Your part is the forearm of a palletizing robot. It pivots on the lower arm, a rod pushes its tail, and the wrist hangs on its nose.

Datum: elbow axis and mid-plane; x to the wrist, y up, z to the near side. The lower arm's end, 154 wide and 86 in radius, sits on the axis, and the arm hangs below, swinging 60° either way from straight down. A 70 mm shaft passes through the forearm on both sides of it; the shaft's flange lands at z −100 with four M8 on radius 44. On its near end turns the levelling rods' plate, with its hub from z +102. At x 1,100 two 50 × 80 × 20 taper bearings run between walls 178 apart. At x −580 the rod's 30 mm pin stands on a face at z +59; it goes 25 mm into the tail, and an M12 screw holds it from behind.

The drive gives up to 7,500 N m about the elbow. Leads, 20 mm thick, come from the lower arm and leave on the far side near the wrist. Its weight loads the shoulder. 200 a year, for dusty halls.

The lower arm occupies the elbow axis, so the forearm can't run straight through it. It humps over instead: a hollow back passes 132 mm above the axis, and two ears reach down with the shaft's bores. Each ear's inner face is 4 mm clear of the arm's end.

That shape is a job for a ductile iron sand casting with cores. The walls are 9 mm. It is about 196 mm wide over the elbow and tapers to 170 mm at the nose, 4 mm inside each wrist wall.

Three windows on top and two hatches underneath hold and clear the cores and save weight. The front hatch lets the leads in, and a 60 mm port in the far wall lets them out. At the first window the moment is 7,500 × 800/1,100 = 5,450 N m on a section modulus of about 145,000 mm³: 38 MPa.

The nose is one plain bore with two circlip grooves, so both bearings are finished in one holding. The tail is solid round its pin, with a cored recess for the screw.

The part in CadQuery (millimetres):

```python
"""Forearm."""

import math
import cadquery as cq

FOREARM_LENGTH = 1100
CRANK_LENGTH = 580
DRIVE_ROD_PLANE = 82
DRAFT, STOCK, LEAD = 1, 3, 1
EDGE = 0.5
BEVEL = STOCK + LEAD  # a cast pad's rim slopes through its stock, so that facing leaves it blunt
CLEAR = {3: 3.4, 4: 4.5, 6: 6.6, 8: 9, 10: 11, 12: 13.5, 16: 17.5}
SEAT_FIT = 0.04
CLAMP_HOLE = 10  # the mill holds large castings through these


def step(point, length, angle):
    """The place at that distance and angle from a point."""
    return point[0] + length * math.cos(math.radians(angle)), point[1] + length * math.sin(math.radians(angle))


def circle_of(radius, angles):
    return [step((0, 0), radius, a) for a in angles]


def evenly(count, first=0):
    return [first + 360 * k / count for k in range(count)]


ROUND = "round"  # marks a corner of an outline that is a circle about its point
WRIST_CIRCLIP = dict(t=2.5, groove=83.5, slot=2.5 + 0.15)
ELBOW_BEARING = dict(name="taper roller bearing 32012, 60 x 95 x 23", land=70)
WRIST_BEARING = dict(name="taper roller bearing 32010, 50 x 80 x 20", od=80, width=20, circlip=WRIST_CIRCLIP)
BEARING_IN = 12
EYE_BEARING = dict(name="sealed spherical roller bearing BS2-2206-2RS, 30 x 62 x 25", bore=30)
FOREARM_WALL, FOREARM_EDGE, TAIL_R, NOSE_R = 9, 8, 44, 57
FOREARM_OUTLINE = [(-CRANK_LENGTH, 0, TAIL_R, ROUND), (-380, 24, 150), (-130, 132, 160), (70, 132, 160), (236, 76, 300), (660, -4, 600), (925, -NOSE_R, 300),
                   (FOREARM_LENGTH, 0, NOSE_R, ROUND), (870, NOSE_R, 400), (125, 246, 400), (-130, 236, 400), (-500, 96, 200)]
FOREARM_WIDTHS = [(-700, 56), (-450, 56), (-180, 98), (140, 98), (420, 85), (1250, 85)]
EAR_IN, EAR_OUT, EAR_FACE, EAR_R = 81, 98, 100, 55
EAR_OUTLINE = [(0, 0, EAR_R, ROUND), (112, 128, 8), (60, 160, 8), (-110, 160, 8), (-160, 128, 8)]
FOREARM_WINDOWS, FOREARM_WINDOW_W = [(270, 400), (490, 620), (710, 840)], 92
FOREARM_HATCHES, FOREARM_HATCH_W = [(-480, -380), (120, 250)], 70  # underneath; the front one takes the harness
FOREARM_PORT, FOREARM_PORT_D = (880, 4), 60  # the harness leaves by the far wall
FOREARM_CLAMPS = [(-300, 105), (-60, 205), (100, 200), (260, 110)]
NOSE_HALF = FOREARM_WIDTHS[-1][1]
SHAFT_CIRCLE = 44
SHAFT_SCREWS = circle_of(SHAFT_CIRCLE, evenly(4, 45))
HOST_FACE = 23
PIN_DEPTH = 25
PIN_FLOOR = 9
CLIP_D = 19
CLIP_REACH = 9
CLIP_SCREW_X = CLIP_D / 2 + CLIP_REACH
FOREARM_CLIPS = (520, 755)
FOREARM_HATCH_R = 20


def common_tangent(a, b):
    """Where a line leaves circle a and meets circle b; a radius is positive where the outline turns left."""
    reach, way = math.dist(a[:2], b[:2]), math.atan2(b[1] - a[1], b[0] - a[0])
    way -= math.asin((b[2] - a[2]) / reach)
    return [(c[0] + c[2] * math.sin(way), c[1] - c[2] * math.cos(way)) for c in (a, b)], way


def arcs_of(corners, inset=0):
    """Centre and radius of each arc of an outline. Corners run anticlockwise: (x, y, fillet), or (x, y, radius, ROUND)."""
    posts = [(c[0], c[1], c[2] if ROUND in c else 0) for c in corners]
    ways = [common_tangent(a, b)[1] for a, b in zip(posts, posts[1:] + posts[:1])]
    arcs = []
    for k, corner in enumerate(corners):
        x, y, r = corner[:3]
        if ROUND not in corner:
            turn = (ways[k] - ways[k - 1] + math.pi) % math.tau - math.pi
            r = math.copysign(max(r, inset + 2) if turn > 0 else r, turn)
            x, y = step((x, y), r / math.cos(turn / 2), math.degrees(ways[k - 1] + turn / 2) + 90)
        arcs.append((x, y, r - inset))
    return arcs


def path_of(corners, inset=0):
    """For each arc of an outline: its start, middle and end. Straight lines join them."""
    arcs = arcs_of(corners, inset)
    lines = [common_tangent(a, b) for a, b in zip(arcs, arcs[1:] + arcs[:1])]
    path = []
    for k, (x, y, r) in enumerate(arcs):
        (_, start), before = lines[k - 1]
        (end, _), after = lines[k]
        turn = (after - before) % math.tau if r > 0 else -((before - after) % math.tau)
        path.append((start, step((x, y), r, math.degrees(before + turn / 2) - 90), end))
    return path


def outline(corners, inset=0, plane="XY", offset=0):
    """A closed wire of straight lines and tangent arcs."""
    path = path_of(corners, inset)
    wire = cq.Workplane(plane).workplane(offset=offset).moveTo(*path[-1][2])
    for start, middle, end in path:
        wire = wire.lineTo(*start).threePointArc(middle, end)
    return wire.close()


def oblong(x0, x1, y0, y1, r):
    return [(x0, y0, r), (x1, y0, r), (x1, y1, r), (x0, y1, r)]


def drafted(corners, z0, z1, inset=0):
    """A cast body of that outline at z0, which narrows toward z1."""
    body = outline(corners, inset).extrude(abs(z1 - z0), taper=DRAFT)
    if z1 < z0:
        body = body.mirror("XY")
    return body.translate((0, 0, z0))


def both_sides(corners, half, inset=0):
    """A cast body that is parted in its middle."""
    return drafted(corners, 0, half, inset).mirror("XY", union=True)


def slab(corners, low, high, plane="XY", inset=0):
    """A straight prism of that outline."""
    return outline(corners, inset, plane, low).extrude(high - low)


def turned(*profile):
    """A body of revolution about z from corners (radius, z)."""
    return cq.Workplane("XZ").polyline(profile).close().revolve(360, (0, 0, 0), (0, 1, 0))


def disc(d, low, high):
    return cq.Workplane("XY", origin=(0, 0, low)).circle(d / 2).extrude(high - low)


def boss(radius, z0, z1, bevel=0):
    """A round cast boss that narrows toward z1; bevel slopes its rim."""
    way, top = math.copysign(1, z1 - z0), radius - abs(z1 - z0) * math.tan(math.radians(DRAFT))
    rim = [(top, z1 - way * bevel), (top - bevel, z1)] if bevel else [(top, z1)]
    return turned((0, z0), (radius, z0), *rim, (0, z1))


def bored(*steps):
    """What a cutter takes for a stepped bore down from z = 0: (diameter, depth), widest first, with a lead-in chamfer."""
    mouth, profile, z = steps[0][0] / 2, [], -LEAD
    for d, depth in steps:
        profile += [(d / 2, z), (d / 2, -depth)]
        z = -depth
    return turned((0, 0.01), (mouth + LEAD, 0.01), (mouth + LEAD, 0), *profile, (0, z))


def on_face(tool, z, points=((0, 0),), side=1):
    """The tool at these places on the face at z that looks up (side 1) or down (side -1); it goes in from there."""
    turn = cq.Location((0, 0, 0), (1, 0, 0), 0 if side > 0 else 180)
    return cq.Workplane("XY").newObject([tool.val().moved(cq.Location((x, y, z)) * turn) for x, y in points])


def hub_bore(bearing, low, high, inset=BEARING_IN):
    """The bore for a pair of taper roller bearings, back to back; their cups stand on circlips."""
    circlip = bearing["circlip"]
    backs = low + inset + bearing["width"], high - inset - bearing["width"]
    grooves = backs[0] + circlip["t"] - circlip["slot"], backs[1] - circlip["t"]
    seat = bored((bearing["od"] - SEAT_FIT, (high - low) / 2 + 1))
    tool = on_face(seat, high).union(on_face(seat, low, side=-1))
    for z in grooves:
        tool = tool.union(disc(circlip["groove"], z, z + circlip["slot"]))
    return tool


PIN_SEAT = (EYE_BEARING["bore"], PIN_DEPTH + 1)
PIN_SCREW_SEAT = 20
PIN_SPOT = 1.5
PIN_RECESS_R = 21
PIN_RECESS_EDGE = 5
PIN_RECESS_Z = PIN_SEAT[1] + PIN_FLOOR + PIN_SPOT


def pin_seat():
    """The bore for a rod pin down from z = 0, with the hole and the seat for its screw."""
    return bored(PIN_SEAT, (CLEAR[12], PIN_RECESS_Z)).union(disc(PIN_SCREW_SEAT, -PIN_RECESS_Z - PIN_RECESS_EDGE, PIN_SPOT - PIN_RECESS_Z))


def pin_recess(length):
    """The core that hollows a pin's boss of that length from behind."""
    core = turned((0, -length - 40), (PIN_RECESS_R - 3, -length - 40), (PIN_RECESS_R + 1, -length), (PIN_RECESS_R, -PIN_RECESS_Z), (0, -PIN_RECESS_Z))
    return core.faces(">Z").edges("%CIRCLE").fillet(PIN_RECESS_EDGE)


def faced(d):
    """The stock that is milled off a round pad."""
    return disc(d, 0, 2 * STOCK)


def broken_edge(d, size=LEAD, outside=False):
    """What is chamfered off the mouth of a hole, or outside off the rim of a boss, in the face at z = 0."""
    way = -1 if outside else 1
    return turned((d / 2 + way * (size + STOCK), STOCK), (d / 2 - way * EDGE, -size - EDGE), (d / 2 - way * EDGE, STOCK))


def clip_on_wall(a, b, x, wall, lean=0):
    """A cable clip's place inside the wall from corner a to corner b of an outline: y along the wall, z into the hollow."""
    way = cq.Vector(b[0] - a[0], b[1] - a[1], 0).normalized()
    inward = cq.Vector(-way.y, way.x, 0)
    foot = cq.Vector(a[0], a[1], 0) + way * ((x - a[0]) / way.x) + inward * wall
    return cq.Location(cq.Plane(foot, way.cross(inward), inward)) * cq.Location((0, 0, 0), (0, 1, 0), -lean)


TAIL_FACE, EAR_BOSS_R = DRIVE_ROD_PLANE - HOST_FACE, EAR_R - 1
EAR_SEAT = (ELBOW_BEARING["land"], EAR_FACE - EAR_IN + 1)  # both ears are honed in line
FOREARM_CLIP_PLACES = [clip_on_wall(*FOREARM_OUTLINE[k:k + 2], x, FOREARM_WALL, DRAFT) for k, x in zip((4, 5), FOREARM_CLIPS)]


def forearm_half(x):
    """Half the forearm's width at x."""
    (x0, half0), (x1, half1) = next(pair for pair in zip(FOREARM_WIDTHS, FOREARM_WIDTHS[1:]) if pair[1][0] > x)
    return half0 + (half1 - half0) * (x - x0) / (x1 - x0)


def is_rim(e):
    """Whether an edge runs along the forearm's side, rather than across it or through the parting plane."""
    start, middle, end = (e.positionAt(t).x for t in (0, 0.5, 1))
    return min(abs(v.Z) for v in e.Vertices()) > 30 and abs(start - end) + abs(start - middle) > 0.01


def forearm_hull(inset, edge):
    """The side outline within the plan outline, with round edges."""
    plan = [(x, -half, 12 if k in (0, 5) else 400) for k, (x, half) in enumerate(FOREARM_WIDTHS)]
    plan += [(x, -y, r) for x, y, r in reversed(plan)]
    hull = both_sides(FOREARM_OUTLINE, EAR_OUT + 10, inset).intersect(slab(plan, -400, 400, "XZ", inset))
    return hull.edges().filter(is_rim).fillet(edge)


def forearm_body():
    body = forearm_hull(0, FOREARM_EDGE)
    for side in (-1, 1):
        body = (
            body.union(drafted(EAR_OUTLINE, side * EAR_IN, side * EAR_OUT))
            .union(boss(EAR_BOSS_R, side * (EAR_OUT - 1), side * (EAR_FACE + STOCK)))
            .union(boss(TAIL_R - FOREARM_EDGE - 2, side * 50, side * (TAIL_FACE + STOCK), bevel=BEVEL).translate((-CRANK_LENGTH, 0, 0)))
        )
    return body


def forearm_room():
    room = (
        forearm_hull(FOREARM_WALL, 4)
        .cut(slab(oblong(-700, -CRANK_LENGTH + 40, -200, 200, 1), -200, 200))
        .cut(slab(oblong(FOREARM_LENGTH - 52, 1300, -200, 200, 1), -200, 200))
    )
    for x0, x1 in FOREARM_WINDOWS:
        middle = 170 - 0.22 * x0 + 20
        room = room.union(slab(oblong(x0, x1, -FOREARM_WINDOW_W / 2, FOREARM_WINDOW_W / 2, 20), -300, -middle, "XZ"))
    for (x0, x1), high in zip(FOREARM_HATCHES, (60, 150)):
        room = room.union(slab(oblong(x0, x1, -FOREARM_HATCH_W / 2, FOREARM_HATCH_W / 2, FOREARM_HATCH_R), -high, 60, "XZ"))
    return room.union(boss(FOREARM_PORT_D / 2 + 1, -60, -NOSE_HALF - 30).translate((*FOREARM_PORT, 0)))


def forearm_bores():
    nose, ear = WRIST_BEARING["od"] / 2 - STOCK, ELBOW_BEARING["land"] / 2 - STOCK
    return [*[turned((0, -half - 40), (r - 4, -half - 40), (r, -half), (r, half), (r - 4, half + 40), (0, half + 40)).translate((x, 0, 0))
              for x, r, half in ((FOREARM_LENGTH, nose, NOSE_HALF), (0, ear, EAR_FACE + STOCK))], pin_recess(2 * TAIL_FACE + STOCK).translate((-CRANK_LENGTH, 0, TAIL_FACE))]


TAIL = [(-CRANK_LENGTH, 0)]

forearm = forearm_body().cut(forearm_room())
for bore in forearm_bores():
    forearm = forearm.cut(bore)
for side in (-1, 1):
    forearm = (
        forearm.cut(on_face(faced(2 * EAR_R + 6), side * EAR_FACE, side=side))
        .cut(on_face(bored(EAR_SEAT), side * EAR_FACE, side=side))
        .cut(on_face(broken_edge(2 * EAR_BOSS_R, outside=True), side * EAR_FACE, side=side))
        .cut(on_face(faced(2 * TAIL_R), side * TAIL_FACE, TAIL, side))
    )
forearm = (
    forearm.cut(hub_bore(WRIST_BEARING, -NOSE_HALF, NOSE_HALF).translate((FOREARM_LENGTH, 0, 0)))
    .cut(on_face(disc(8, EAR_IN - EAR_FACE - 1, 1), -EAR_FACE, SHAFT_SCREWS, -1))
    .cut(on_face(pin_seat(), TAIL_FACE, TAIL))
    .cut(on_face(broken_edge(2 * PIN_RECESS_R + 2), -TAIL_FACE, TAIL, -1))
)
for clip in FOREARM_CLIP_PLACES:
    forearm = forearm.cut(cq.Workplane(obj=disc(6, -FOREARM_WALL - 2, 1).val().moved(clip * cq.Location((CLIP_SCREW_X, 0, 0)))))
forearm = forearm.cut(on_face(disc(CLAMP_HOLE, -EAR_FACE, EAR_FACE), 0, FOREARM_CLAMPS))
for x, y in FOREARM_CLAMPS:
    for side in (-1, 1):
        forearm = forearm.cut(on_face(broken_edge(CLAMP_HOLE), side * forearm_half(x), [(x, y)], side))

result = forearm
```
